Design the small half of a compound gear, 3,000 a year, that turns freely on another gear's hardened Ø2.685 journal at some 3,700 rpm relative to it. From the thrust face of the bush below, its own 48-tooth wheel occupies 0.05 to 0.95 mm, with a twelve-toothed opening of 4.08 mm over the spaces and 3.55 mm over the lands; the driven 46-tooth wheel, module 0.3 at 8.7 mm centres with a profile shift equal and opposite to the pinion's, lies at 1.15 to 2.35 mm, and the journal's collar, with an R0.3 fillet at its foot, begins at 2.6 mm. Stall torque is 0.1 N·m, in grease.

Twelve teeth of module 0.3 must surround a journal of nearly 2.7 mm, so the rim decides this part. With no profile shift the roots lie at 2.85 mm and leave 0.06 mm round the bore. A shift of +0.85 lifts them to 3.36 mm and leaves 0.31 mm. The tips are cut back to 4.62 mm to keep their land.

The bore is 2.74 mm. It is too small to grind after hardening, so it is reamed before and given 0.055 mm of play; this early in the train that hardly shows at the output.

I turn it from 16MnCr5, hob it from end to end, case-harden it and grind the ends. Over the wheel's 0.9 mm the teeth are ground to a stub of 4.1 mm, 0.02 mm tight in the opening. The press centres the wheel and the teeth drive it. The total length is 2.5 mm, with 0.1 mm of end play, and a 0.25 mm chamfer makes room for the journal's fillet.

CAD program (build123d, mm):

```python
"""First pinion. It runs on the third pinion's journal; z = 0 is the end of its stub, 0.05 mm above the bush's thrust face.

FIRST_Z and SECOND_Z are the levels of its own wheel and of the driven one, from the servo's rear face.
"""

import math
from typing import NamedTuple
from build123d import *

class Gear(NamedTuple):
    module: float
    teeth: int
    shift: float
    backlash: float = 0.0
    topping: float = 0.0  # the tips are cut back by this share of the module, to keep their land; negative, they stand higher for more overlap
    pressure_angle: float = 20

    @property
    def pitch_d(self):
        return self.module * self.teeth

    @property
    def tip_d(self):
        return self.module * (self.teeth + 2 + 2 * self.shift - 2 * self.topping)

    @property
    def root_d(self):
        return self.module * (self.teeth - 2.5 + 2 * self.shift)


FIRST_PINION = Gear(0.3, 12, 0.85, topping=0.15)
FIRST_Z, FIRST_FACE = 24.3, 0.9
SECOND_Z, SECOND_FACE = 25.4, 1.2
FIRST_OVERHANG = 0.2  # the first pinion stands past the second wheel, so that the third pinion's collar clears that wheel's teeth
PIN_LEAD_IN = 0.15
FIRST_MOUTH = 0.25
FIRST_RUN_D = 2.74  # too small to grind after hardening, so it has more play, which hardly shows at the output
FIRST_STUB_D = 4.1
STUB_LEAD_IN = 0.15
FIRST_PINION_L = SECOND_Z + SECOND_FACE + FIRST_OVERHANG - FIRST_Z
UP = (Align.CENTER, Align.CENTER, Align.MIN)


def polar(radius, angle):
    return radius * math.cos(angle), radius * math.sin(angle)


def half_tooth(gear, radius):
    """Half the angle that an involute tooth fills at this radius."""
    alpha = math.radians(gear.pressure_angle)
    roll = math.acos(min(1, gear.pitch_d / 2 * math.cos(alpha) / radius))
    at_pitch = (math.pi / 2 + 2 * gear.shift * math.tan(alpha)) / gear.teeth - gear.backlash / gear.pitch_d
    return at_pitch + (math.tan(alpha) - alpha) - (math.tan(roll) - roll)


def tooth_gaps(gear, z=0):
    """Sketch of the gaps between the teeth, at height z; a tooth stands on +X."""
    root, tip = gear.root_d / 2, gear.tip_d / 2 + 0.02
    start = gear.pitch_d / 2 * math.cos(math.radians(gear.pressure_angle))
    flank = [polar(r, math.pi / gear.teeth - half_tooth(gear, r)) for r in (start, (2 * start + tip) / 3, tip)]
    with BuildSketch() as gap:
        with BuildLine():
            ThreePointArc(*flank)
            mirror(about=Plane.XZ)
            ThreePointArc(flank[0], (root, 0), (flank[0][0], -flank[0][1]))  # round root
            Polyline(flank[2], (tip + gear.module, 0), (flank[2][0], -flank[2][1]))
        make_face()
    with BuildSketch(Plane.XY.offset(z)) as gaps:
        with PolarLocations(0, gear.teeth, start_angle=180 / gear.teeth):
            add(gap.sketch)
    return gaps.sketch


def rims(part, diameter, z):
    """The circular edges of this diameter at height z."""
    return [e for e in part.edges().filter_by(GeomType.CIRCLE) if abs(2 * e.radius - diameter) < 1e-4 and abs(e.arc_center.Z - z) < 1e-4]


with BuildPart() as pinion:
    Cylinder(FIRST_STUB_D / 2, FIRST_FACE, align=UP)
    with Locations((0, 0, FIRST_FACE)):
        Cylinder(FIRST_PINION.tip_d / 2, FIRST_PINION_L - FIRST_FACE, align=UP)
    Hole(FIRST_RUN_D / 2)
    chamfer(rims(pinion, FIRST_STUB_D, 0), STUB_LEAD_IN)
    chamfer(rims(pinion, FIRST_RUN_D, 0), PIN_LEAD_IN)
    chamfer(rims(pinion, FIRST_RUN_D, FIRST_PINION_L), FIRST_MOUTH)
    extrude(tooth_gaps(FIRST_PINION), FIRST_PINION_L, mode=Mode.SUBTRACT)

result = pinion.part
```
